This part closes one arm of a three-way valve, holds the ball's seat and takes the pipe; 9,000 are needed a year. Measured along the port's axis from the ball's centre, the body offers an M76 x 1.5 thread from 39.5 mm to its end face at 53 mm, where an 81 mm recess, 1.5 mm deep, holds a PTFE gasket of 76 mm bore that must be crushed to that depth; the seat, a 50 mm ring with a 38 mm bore and an O-ring in its rim, must rest at 34.5 mm, within 0.02 mm of its place from the body's face, and a female G2 port ends at 75 mm. An equal cap stands at right angles about the same centre, and water or oil at 63 bar, tested at 94.5 bar, pushes the cap outwards with up to 49 kN; steam comes at up to 180 °C.

Wet steam and 9,000 pieces a year point to 316, investment cast near to shape and then turned where it seals, screws or locates.

A shoulder at 53 mm stops on the body's face. It sets both the gasket's crush and the seat's depth, so the seat's floor is turned to ±0.02 mm from it. A 76 mm land centres the gasket, and a relief behind the thread gives the tool its run-out. About 7 mm of full thread carries the 49 kN. At 74.4 mm across, the cap's ridges fill three quarters of that length, so they shear at 49,000/(0.75 × π × 74.4 × 7) = 40 MPa.

The nose is a cone of nearly 45°, which leaves 1.4 mm to the cap beside it. A 20° lead-in guides the seat's O-ring into its pocket.

Outside, a 65 mm hexagon takes the spanner. It leaves 2.7 mm over the G2 thread at the flats, where the test pressure gives 9.45 × 29.8/2.7 = 104 MPa.

The model, in build123d:

```python
"""End cap."""

from math import radians, tan
from build123d import *

LEAD_IN = 0.7
BODY_R, BODY_END, PORT_END, BORE = 44, 53, 75, 38
G2 = 59.61
G2_MINOR = 56.66
G2_START = 49
G2_FLOOR = 44
CAP_HEX, CAP_RIM, CAP_NECK = 65, 58, 61.5
CAP_THREAD = 76
CAP_START = 39.5
SEAT_R = 25
SEAT_BACK = 34.5
NOSE_R = 26.5
NOSE = 27.5
GASKET_T = 1.5


def turned(profile, plane=Plane.XY, mode=Mode.ADD):
    """Revolves (r, z) points about the plane's z. A third number is the radius of the arc to that point, + clockwise."""
    with BuildSketch(Plane.XZ) as section:
        with BuildLine():
            for a, b in zip(profile, [*profile[1:], profile[0][:2]]):
                RadiusArc(a[:2], b[:2], b[2]) if len(b) > 2 else Line(a[:2], b)
        make_face()
    add(plane.location * Solid.revolve(section.sketch.face(), 360, Axis.Z), mode=mode)


def rod(d, start, end):
    return [(0, start), (d / 2, start), (d / 2, end), (0, end)]


def lead_in(d, mouth, angle, way=1):
    """The cone that leads an O-ring into a bore"""
    return [(d / 2 + LEAD_IN, mouth), (d / 2, mouth + way * LEAD_IN / tan(radians(angle)))]


def shaft(profile, plane=Plane.XY, mode=Mode.ADD):
    turned([(0, profile[0][1]), *profile, (0, profile[-1][1])], plane, mode)


SEAT_POCKET = [*lead_in(2 * SEAT_R, NOSE, 20), (SEAT_R, SEAT_BACK), (BORE / 2, SEAT_BACK)]
CAP_SPIGOT = [(NOSE_R, NOSE), (36, NOSE + 10), (36, CAP_START), (CAP_THREAD / 2, CAP_START + 2), (CAP_THREAD / 2, BODY_END - 4.5),
              (36.8, BODY_END - 4.5), (36.8, BODY_END - GASKET_T), (CAP_THREAD / 2, BODY_END - GASKET_T), (CAP_THREAD / 2, BODY_END),
              (BODY_R - 0.5, BODY_END), (BODY_R, BODY_END + 0.5)]
CAP_PORT = [(G2 / 2 + 0.5, PORT_END), (G2_MINOR / 2, PORT_END - 2), (G2_MINOR / 2, G2_FLOOR), (BORE / 2, G2_FLOOR - 2)]


def cap_outside(stock=0):
    with BuildPart() as part:
        with BuildSketch(Plane.XY.offset(CAP_RIM)):
            RegularPolygon(CAP_HEX / 2, 6, major_radius=False)
        extrude(amount=PORT_END - CAP_RIM + stock)
        fillet(part.edges().filter_by(Axis.Z), 3)
        turned([(CAP_HEX / 2 - 2 * stock, PORT_END + stock), (CAP_HEX / 2 + 10, PORT_END - 5), (CAP_HEX / 2 + 10, PORT_END + stock)], mode=Mode.SUBTRACT)
        turned([(0, BODY_END + 0.5), (BODY_R, BODY_END + 0.5), (BODY_R, CAP_RIM - 1.5), (BODY_R - 1.5, CAP_RIM + 0.4, -2),
                (CAP_HEX / 2 - 1, CAP_NECK), (0, CAP_NECK)])
        fillet(part.edges(Select.NEW).filter_by_position(Axis.Z, CAP_RIM + 1, CAP_NECK), 2)
    return part.part


with BuildPart() as part:
    add(cap_outside())
    turned([(0, NOSE), *CAP_SPIGOT, (0, BODY_END + 0.5)])
    shaft([*SEAT_POCKET, *CAP_PORT[::-1]], mode=Mode.SUBTRACT)
    turned(rod(G2, G2_START, PORT_END), mode=Mode.SUBTRACT)

result = part.part
```
